A meter case sits behind a front panel; this piece frames its scale and holds it there. Datum: the middle of the panel opening, with z = 0 on the case's front face and the panel's front face at z = 8.

- Opening 85.5 x 46.5 mm, panel 1.5 to 3 mm thick.
- Case: 79 x 59 mm, from y = -39 to 20, with a raised window 73.6 x 34.5 x 2 mm centred at y = 0.75.
- Case teeth: 5 wide at y = 0, ramped out to x = ±42.4 at z = -14.5. Their rear heels slope from x = ±41.1, z = -14.9 to x = ±42, z = -14.5, then run square.
- Show x = ±28, y = -2 to 10. Hide the lamp, whose top is at y = -19.
- Visible outline within 100 x 55 mm, 4 mm proud.
- Fitted from the front without tools; the case enters and leaves from behind.
- 50 N rearward push through the case.
- 50,000 a year; two mould slides at most.

Clips, latches and frame can be one ABS moulding if everything that springs is on the left and right, where two slides reach it.

The flange is 90 x 50 mm and 2.5 proud. Four slopes lead down to a 71 x 32 mm opening, whose lower edge at y = -16 hides the lamp. The collar, 85 x 46 mm, is open below, where the taller case passes. Six ribs reach 0.2 mm past the panel opening and crush to remove play.

Four clips, 6 mm wide and 15.7 long, carry treads sloped 22 degrees, from 1.3 to 3.7 mm behind the flange. Any panel in the range meets the slope, which draws the flange tight. A 0.3 mm square catch ends each tread. Going in, a clip bends 1.7 mm.

Two latches, 10 mm wide, run back to z = -17.5. Their eyes drop over the teeth and rest on the heels, bent out 0.5 mm, so they pull the case forward. Under 50 N they bear on the square part of the teeth.

The model, in CadQuery:

```python
"""Bezel. Origin on the case's front face, in the middle of the panel opening. It clips into the panel from the front, and the case latches into it from behind."""

from math import radians, tan
import cadquery as cq

DRAFT, SEAT_DRAFT = 1, 0.5
CASE_H = 59
CASE_FRONT = 11
CASE_BACK = -3.5
FIT = 0.15
LEAD_IN = 0.5
WINDOW_W, WINDOW_H, WINDOW_STEP, WINDOW_LAND = 73.6, 34.5, 2, 2  # the face that meets the bezel, or a bare panel
WINDOW_UP = CASE_H - WINDOW_LAND - WINDOW_H / 2
BEZEL_W, BEZEL_H, BEZEL_UP, BEZEL_FRONT, FLANGE_T = 90, 50, 39, 10.5, 2.5
MOUTH_W, MOUTH_H, OPENING_W, OPENING_H, LIP = 80, 41.5, 71, 32, 0.5
COLLAR_W, COLLAR_H, COLLAR_BACK, PANEL_PLAY = 85, 46, -13, 0.25  # for a panel opening of 85.5 x 46.5
COLLAR_WALL, CORE_Z, SLOPE_WALL, RIM_WALL, LIP_Z = 1.2, 7, 1.4, 1.2, WINDOW_STEP + 0.1
FLANGE_Z = BEZEL_FRONT - FLANGE_T
CLIP_W, CLIP_PITCH, CLIP_ROOT, CLIP_RAMP, CLIP_GAP, CLIP_BITE, SLIT = 6, 26, -9, -2, 1.3, 0.4, 1.2
TREAD_L, TREAD_ANGLE, CLIP_CATCH = 2.4, 22, 0.3  # a square catch ends the tread, so that the bezel cannot be pulled out
SIDE_WALL = 1.1  # the side slopes are thinner, to let the clips bend in
RIB_X, RIB_R, RIB_CRUSH, COLLAR_RIB_L, COLLAR_RIB_TAPER, RIM_RIB_TAPER = 35, 0.8, 0.2, 7, 1.5, 7
LATCH_W = 10
LATCH_END = -17.5
LATCH_EYE = 5
TOOTH_W = 5
LATCH_PRELOAD = 0.5
HEEL_W = 0.9
HEEL_ANGLE = 25


def lean(depth, draft=DRAFT):
    return depth * tan(radians(draft))


def rounded(width, height, radius):
    return cq.Sketch().rect(width, height).vertices().fillet(radius)


def backward(plan, start, end, draft=DRAFT):
    """A plan extruded from the height start down to end, narrowing by the draft."""
    return (
        cq.Workplane("XY")
        .placeSketch(plan)
        .extrude(start - end, taper=draft)
        .mirror("XY")
        .translate((0, 0, start))
    )


COLLAR_INSET = lean(FLANGE_Z - COLLAR_BACK, SEAT_DRAFT) + COLLAR_WALL
SLIT_FLOOR = COLLAR_W / 2 - COLLAR_INSET - lean(CORE_Z - COLLAR_BACK, SEAT_DRAFT)
CASE_RIM_Z = CASE_BACK - CASE_FRONT


def collar_room():
    """The inside of the collar, from the end of the latches to the back of the slopes."""
    flare = lean(COLLAR_BACK - LATCH_END, SEAT_DRAFT)
    plan = rounded(COLLAR_W - 2 * (COLLAR_INSET - flare), COLLAR_H - 2 * (COLLAR_INSET - flare), 0.8)
    return (
        cq.Workplane("XY", origin=(0, 0, LATCH_END))
        .placeSketch(plan)
        .extrude(CORE_Z - LATCH_END, taper=SEAT_DRAFT)
    )


def crush_ribs(width, height, length, taper, turn=0):
    """Six V ribs that reach RIB_CRUSH past a rectangle, outward or, turned, inward. They taper off toward the rear."""
    sites = [(width / 2, 0, 0), (-width / 2, 0, 180)]
    sites += [(x, side * height / 2, side * 90) for x in (-RIB_X, RIB_X) for side in (1, -1)]
    places = [
        cq.Location((x, y, 0), (0, 0, 1), angle + turn) * cq.Location((RIB_CRUSH - RIB_R, 0, 0))
        for x, y, angle in sites
    ]
    return (
        cq.Workplane("XY")
        .pushPoints(places)
        .polygon(3, 2 * RIB_R)
        .extrude(length, taper=taper)
        .mirror("XY")
    )


tip, wall = FLANGE_Z - CLIP_GAP, (COLLAR_W - COLLAR_INSET) / 2
bezel = (
    cq.Workplane("XY", origin=(0, 0, FLANGE_Z))
    .placeSketch(rounded(BEZEL_W, BEZEL_H, 0.6))
    .extrude(FLANGE_T, taper=DRAFT)
    .faces(">Z")
    .edges()
    .fillet(0.4)
)

# Collar round the case, open below where the case passes; only the latches run on behind it
bezel = (
    bezel.union(backward(rounded(COLLAR_W, COLLAR_H, 1.5), FLANGE_Z, LATCH_END, SEAT_DRAFT))
    .edges(
        cq.selectors.BoxSelector(
            (-COLLAR_W / 2 - 0.5, -COLLAR_H / 2 - 0.5, FLANGE_Z - 0.1),
            (COLLAR_W / 2 + 0.5, COLLAR_H / 2 + 0.5, FLANGE_Z + 0.1),
            boundingbox=True,
        )
    )
    .fillet(PANEL_PLAY)
    .cut(collar_room())
)
beside_latches = (
    cq.Workplane("XY", origin=(0, 0, LATCH_END))
    .rarray(1, (BEZEL_H + LATCH_W) / 2, 1, 2)
    .rect(BEZEL_W, (BEZEL_H - LATCH_W) / 2)
    .extrude(COLLAR_BACK - LATCH_END)
)
case_passage = (
    cq.Workplane("XY", origin=(0, -COLLAR_H / 2, COLLAR_BACK))
    .rect(BEZEL_W, 4 * COLLAR_INSET)
    .extrude(-COLLAR_BACK, taper=DRAFT)
)
bezel = bezel.cut(beside_latches).cut(case_passage)

# Slits that free the clips and latches, and the latches' eyes
clip_tongues = (
    cq.Workplane("YZ", origin=(SLIT_FLOOR, 0, (CLIP_ROOT + tip) / 2))
    .rarray(CLIP_PITCH, 1, 2, 1)
    .rect(CLIP_W, tip - CLIP_ROOT)
    .extrude(2 * COLLAR_INSET)
)
clip_slits = (
    cq.Workplane("YZ", origin=(SLIT_FLOOR, 0, (CLIP_ROOT + FLANGE_Z) / 2))
    .rarray(CLIP_PITCH, 1, 2, 1)
    .rect(CLIP_W + 2 * SLIT, FLANGE_Z - CLIP_ROOT)
    .extrude(2 * COLLAR_INSET)
    .cut(clip_tongues)
    .edges("|X")
    .edges("<Z")
    .fillet(0.5)
)
latch_slits = (
    cq.Workplane("YZ", origin=(SLIT_FLOOR, 0, COLLAR_BACK / 2))
    .rarray(LATCH_W + SLIT, 1, 2, 1)
    .rect(SLIT, -COLLAR_BACK)
    .extrude(2 * COLLAR_INSET)
)
eye_z = CASE_RIM_Z - lean(HEEL_W - LATCH_PRELOAD, HEEL_ANGLE)
latch_eye = (
    cq.Workplane("YZ", origin=(SLIT_FLOOR, 0, eye_z + LATCH_EYE / 2))
    .rect(TOOTH_W + 4 * FIT, LATCH_EYE)
    .extrude(2 * COLLAR_INSET)
)
for slits in (clip_slits, latch_slits, latch_eye):
    bezel = bezel.cut(slits).cut(slits.mirror("YZ"))

# Ramps, catches and treads of the clips, and the collar's ribs
nose, catch = COLLAR_W / 2 + PANEL_PLAY + CLIP_BITE, tip - TREAD_L
foot = nose + lean(TREAD_L, TREAD_ANGLE)
for side in (1, -1):
    clip = (
        cq.Workplane("XZ", origin=(0, side * CLIP_PITCH / 2 + CLIP_W / 2, 0))
        .polyline([(wall, CLIP_RAMP), (foot + CLIP_CATCH, catch), (foot, catch), (nose, tip), (wall, tip)])
        .close()
        .extrude(CLIP_W)
    )
    bezel = bezel.union(clip).union(clip.mirror("YZ"))
bezel = bezel.union(
    crush_ribs(COLLAR_W + 2 * PANEL_PLAY, COLLAR_H + 2 * PANEL_PLAY, COLLAR_RIB_L, COLLAR_RIB_TAPER)
    .translate((0, 0, FLANGE_Z))
)

# Back of the slopes, and the rim that leads the window in and centres it
share = (CORE_Z - LIP_Z - LIP) / (BEZEL_FRONT - LIP_Z - LIP)
slopes = (
    cq.Workplane("XY", origin=(0, 0, LIP_Z + LIP))
    .rect(OPENING_W + 2 * SIDE_WALL, OPENING_H + 2 * SLOPE_WALL)
    .workplane(offset=CORE_Z - LIP_Z - LIP)
    .rect(
        OPENING_W + share * (MOUTH_W - OPENING_W) + 2 * SIDE_WALL,
        OPENING_H + share * (MOUTH_H - OPENING_H) + 2 * SLOPE_WALL,
    )
    .loft()
)
window_y = WINDOW_UP - BEZEL_UP
rim = backward(
    rounded(WINDOW_W + 2 * (FIT + RIM_WALL), WINDOW_H + 2 * (FIT + RIM_WALL), 1), CORE_Z, 0
).translate((0, window_y, 0))
window = (
    cq.Workplane("XY", origin=(0, window_y, 0))
    .placeSketch(rounded(WINDOW_W + 2 * FIT, WINDOW_H + 2 * FIT, 0.4))
    .extrude(LIP_Z, taper=DRAFT)
)
bezel = (
    bezel.union(slopes)
    .union(rim)
    .cut(window)
    .edges(
        cq.selectors.BoxSelector(
            (-WINDOW_W / 2 - FIT - 0.5, window_y - WINDOW_H / 2 - FIT - 0.5, -0.1),
            (WINDOW_W / 2 + FIT + 0.5, window_y + WINDOW_H / 2 + FIT + 0.5, 0.1),
            boundingbox=True,
        )
    )
    .chamfer(LEAD_IN)
    .union(
        crush_ribs(WINDOW_W, WINDOW_H, LIP_Z - LEAD_IN, RIM_RIB_TAPER, turn=180)
        .translate((0, window_y, LIP_Z))
    )
)

# Four slopes down to the opening, blended into the front
side, top = (MOUTH_W - OPENING_W) / 2, (MOUTH_H - OPENING_H) / 2
mouth = (
    cq.Workplane("XY")
    .wedge(MOUTH_W, BEZEL_FRONT - LIP_Z - LIP, MOUTH_H, side, top, MOUTH_W - side, MOUTH_H - top)
    .rotate((0, 0, 0), (1, 0, 0), -90)
    .translate((0, 0, (BEZEL_FRONT + LIP_Z + LIP) / 2))
)
bezel = (
    bezel.cut(mouth)
    .cut(cq.Workplane("XY").box(OPENING_W, OPENING_H, 2 * BEZEL_FRONT))
    .edges(
        cq.selectors.BoxSelector(
            (-MOUTH_W / 2 - 0.5, -MOUTH_H / 2 - 0.5, BEZEL_FRONT - 0.1),
            (MOUTH_W / 2 + 0.5, MOUTH_H / 2 + 0.5, BEZEL_FRONT + 0.1),
            boundingbox=True,
        )
    )
    .fillet(0.4)
)

result = bezel
```
